Links a ball nut to the hollow rod of an electric cylinder and guides both. Datum: the nut's flange face.
- Nut: body 36 mm, reaching 45 mm in; flange 58 mm with flats 44 mm apart; six M5 screws on a 47 mm circle, at 0° and ±45° on each side. Its 3 mm grease hole is 17 mm in, at 22.5°.
- The 20 mm screw passes right through.
- Barrel bore 63 mm; at half stroke its grease nipple is level with 17 mm.
- Rod: 44 mm outside, end face at 28 mm, a 40 mm seat 22 mm deep, then M36 × 1.5 for 17 mm.
- Carries two PTFE guide tapes, 5.6 × 2 mm, and a magnet ring, 56 × 61 × 6 mm, centred at 11.5 mm.
- Air ahead of it must escape behind.
- Load: 10 kN along the axis; 500 mm/s. 180 a year.

Everything here is round and moves with the rod, so I turn it from 6061 bar. The head is 62 mm in diameter and 28 mm long, and the tapes carry it clear of the bore. Its grooves lie in a row: tape, magnet, grease, tape. The grease groove lets the nipple feed the nut at any twist, through a 3 mm hole drilled right across.

A 39.96 mm spigot, 21 mm long, centres the rod; the M36 thread beyond it only clamps. The nut's body reaches into the spigot and leaves a 2 mm wall, 236 mm² in section. A 10 kN pull puts 42 MPa in it, on top of the thread's tightening, against a yield near 270.

Past the nut the hole narrows to 22 mm, clear of the screw. Two 5 mm air holes run through the head 24.5 mm off the axis, just outside the flats of the nut's flange, so the flange doesn't cover them.

CAD program (CadQuery, mm):

```python
"""Piston."""

from math import cos, radians, sin
import cadquery as cq

PITCH = {3: 0.5, 4: 0.7, 5: 0.8, 6: 1, 8: 1.25, 10: 1.5, 16: 2}
RUN_OUT = 3  # pitches drilled past a blind thread
FIT = 0.04  # play of a pilot in its seat
EDGE = 0.5  # lead-in chamfer
GREASE_WAY = 3
BORE = 63
NUT_D = 36
NUT_L = 55
NUT_FLANGE_T = 10
NUT_CIRCLE = 47
NUT_BOLT = 5
NUT_BOLTS = [(x * NUT_CIRCLE / 2 * cos(radians(a)), NUT_CIRCLE / 2 * sin(radians(a))) for x in (-1, 1) for a in (-45, 0, 45)]
PISTON_D, PISTON_L, PISTON_HOLE, PISTON_TAP = 62, 28, 22, 14
BAND, BAND_GROOVE, BANDS_AT = (58.9, 62.9, 5.6), 5.8, (1.5, 20.7)
MAGNET, MAGNET_AT = (56, 61, 6), 8.5
GREASE_GROOVE, GREASE_TURN = (58, 5), 22.5  # at half stroke it lies under the barrel's middle nipple, and feeds the ball nut at any twist
GREASE_AT = MAGNET_AT + MAGNET[2] + GREASE_GROOVE[1] / 2
AIR_D, AIR_HOLES = 5, [(0, -24.5), (0, 24.5)]  # the air ahead of the piston escapes behind it through these
ROD_THREAD = 36
ROD_PITCH = 1.5
STUB_L = 13
RELIEF = 3
PILOT_D, PILOT_L = 40, 21  # the piston's spigot centres it within 0.07 in a seat that is ground in one holding with the rod's outside


def pitch_drill(d, pitch=None):
    return round(d - (pitch or PITCH[d]), 1)


def drilled(points, d, depth):
    """Holes up from the bottom face, as a tool to cut with."""
    return cq.Workplane("XY").pushPoints(points).circle(d / 2).extrude(depth)


def shank(d, z0, z1, edge=EDGE):
    """An outside diameter with a chamfer at both ends."""
    return [(d - 2 * edge, z0), (d, z0 + edge), (d, z1 - edge), (d - 2 * edge, z1)]


def bore(d, z0, z1, edge=EDGE):
    """An inside diameter with a chamfer at both ends."""
    return [(d + 2 * edge, z0), (d, z0 + edge), (d, z1 - edge), (d + 2 * edge, z1)]


def neck(d, z0, z1):
    return [(d, z0), (d, z1)]


def turned(outside, inside):
    """A plain turned piece; both profiles rise along z."""
    points = [(d / 2, z) for d, z in outside + inside[::-1]]
    return cq.Workplane("XZ").polyline(points).close().revolve(360, (0, 0, 0), (0, 1, 0))


def stub(d, pitch, shoulder, tip):
    """A male thread with a relief at its shoulder and a chamfer at its tip, from the shoulder out."""
    way = 1 if tip > shoulder else -1
    relief = shoulder + way * RELIEF
    return [*neck(d - 1.6 * pitch, shoulder, relief), *neck(d, relief, tip - way * pitch), (d - 2 * pitch, tip)]


PISTON_GROOVES = sorted([(z, BAND_GROOVE, BAND[0]) for z in BANDS_AT] + [(MAGNET_AT, MAGNET[2], MAGNET[0]), (GREASE_AT - GREASE_GROOVE[1] / 2, GREASE_GROOVE[1], GREASE_GROOVE[0])])
PILOT_END, NUT_SEAT = PISTON_L + PILOT_L, NUT_L - NUT_FLANGE_T + EDGE
PISTON_BORE = [*bore(NUT_D, 0, 1)[:2], (NUT_D, NUT_SEAT), *neck(PISTON_HOLE, NUT_SEAT, PILOT_END + STUB_L)]
PISTON = [*shank(PISTON_D, 0, PISTON_L), (PILOT_D - FIT, PISTON_L), *shank(PILOT_D - FIT, PISTON_L, PILOT_END)[2:], *stub(ROD_THREAD, ROD_PITCH, PILOT_END, PILOT_END + STUB_L)]

piston = turned(PISTON, PISTON_BORE)
for z, width, d in PISTON_GROOVES:
    piston = piston.cut(cq.Workplane("XY", origin=(0, 0, z)).circle(BORE / 2).circle(d / 2).extrude(width))

# blind threads, in holes drilled deeper
piston = piston.cut(drilled(NUT_BOLTS, NUT_BOLT, PISTON_TAP))
piston = piston.cut(drilled(NUT_BOLTS, pitch_drill(NUT_BOLT), PISTON_TAP + RUN_OUT * PITCH[NUT_BOLT]))

piston = piston.cut(drilled(AIR_HOLES, AIR_D, PISTON_L))

turn = radians(GREASE_TURN)
grease_plane = cq.Plane(origin=(0, 0, GREASE_AT), xDir=(-sin(turn), cos(turn), 0), normal=(cos(turn), sin(turn), 0))
piston = piston.cut(cq.Workplane(grease_plane).circle(GREASE_WAY / 2).extrude(PISTON_D, both=True))

result = piston
```
